- A gear rolls along this rack and so moves one side of a vacuum valve's gate. Two per valve, 800 a year.
- Datum: the gear's pitch line, at the middle of its travel.
- Gear: module 1.5, 20°, 18 teeth, 12 mm wide. Its centre travels 18 mm each way.
- Body: a flat aluminium wall 12.5 mm behind the pitch line. It has two 6.6 mm holes 13.5 mm either side of the datum, where it is 5 mm thick and open from outside.
- Adjuster: an M10 screw with a 0.6 mm chamfer pushes on the rear end, its axis 6.5 mm behind the pitch line. It shifts the rack by tenths of a millimetre to set the gate's seal; the rack is then locked.
- Room: 48 mm forward and 36 mm rearward of the datum.
- Tooth load: 440 N forward on opening, 400 N rearward on closing.
- PFPE grease, one million cycles.

This rack is both a gear track and the setting for the seal, so it needs hard teeth, a true back and a solid end.

- **Make:** milled from 42CrMo4 with the teeth cut, then nitrided against wear. The back is ground last, since it sets the distance to the gear.
- **Length:** 53 mm, which is 36 mm of rolling plus 8.5 mm at each end. Tooth contact reaches about 1.5 / tan 20° = 4.1 mm past the gear's centre.
- **Teeth:** 12 mm wide like the gear's. With a form factor of 0.48, 440 N gives 440 / (12 x 1.5 x 0.48) = 51 MPa at the root.
- **Back:** 12.5 mm deep, down to the wall, which takes the teeth's outward push of 440 x tan 20° = 160 N. The 10.6 mm behind the roots gives the adjuster's tip a full face.
- **Hold:** two blind M5 threads, 7.3 mm deep, take screws through the wall. The 6.6 mm holes let the rack shift before they are tightened. About 1.3 mm of steel stays between drill point and tooth roots.

The model, in FreeCAD:

```python
"""Fixed rack."""

import math
import FreeCAD as App
import Part
from FreeCAD import Vector

PITCH = {2: 0.4, 3: 0.5, 4: 0.7, 5: 0.8, 8: 1.25, 9.73: 0.907, 10: 1.5, 16: 1.5}
SIDES = (1, -1)
MODULE = 1.5
PRESSURE_ANGLE = 20
FACE = 12
RACK_L, RACK_GAPS, RACK_BACK, RACK_SCREWS, RACK_TAPPED = 53, 11, 12.5, 27, (7.3, 8.6)


def rod(d, z0, z1):
    """A cylinder along z."""
    return Part.makeCylinder(d / 2, z1 - z0, Vector(0, 0, z0))


def taper(d0, z0, d1, z1):
    return Part.makeCone(d0 / 2, d1 / 2, z1 - z0, Vector(0, 0, z0))


def drilled(d, depth):
    """A blind hole down from the origin, ending in the drill's point."""
    point = taper(0, -depth - d / 2 * math.tan(math.radians(20)), d, -depth)
    return rod(d, -depth, 0).fuse(point)


def tapped(d, depths):
    thread, depth = depths
    return drilled(round(d - PITCH[d], 1), depth).fuse(rod(d, -thread, 0)).removeSplitter()


def rack_gaps():
    """The gaps of a rack whose pitch line is the y axis and whose teeth point to +x."""
    slope, half = math.tan(math.radians(PRESSURE_ANGLE)), math.pi * MODULE / 4
    points = [Vector(x * MODULE, s * (half + x * MODULE * slope), -FACE / 2)
              for x, s in ((-1.25, -1), (1, -1), (1, 1), (-1.25, 1))]
    gap = Part.Face(Part.makePolygon(points + points[:1])).extrude(Vector(0, 0, FACE))
    roots = [e for e in gap.Edges if e.CenterOfMass.x < -MODULE and abs(e.CenterOfMass.z) < 1e-6]
    gap = gap.makeFillet(0.3 * MODULE, roots)
    return [gap.translated(Vector(0, (i - (RACK_GAPS - 1) / 2) * math.pi * MODULE, 0))
            for i in range(RACK_GAPS)]


rack = Part.makeBox(RACK_BACK + MODULE, RACK_L, FACE, Vector(-RACK_BACK, -RACK_L / 2, -FACE / 2))
rack = rack.cut(rack_gaps())

screw = tapped(5, RACK_TAPPED)
for s in SIDES:
    place = App.Placement(Vector(-RACK_BACK, s * RACK_SCREWS / 2, 0), App.Rotation(Vector(0, 1, 0), -90))
    rack = rack.cut(screw.transformed(place.toMatrix()))

result = rack.removeSplitter()
Part.show(result)
```
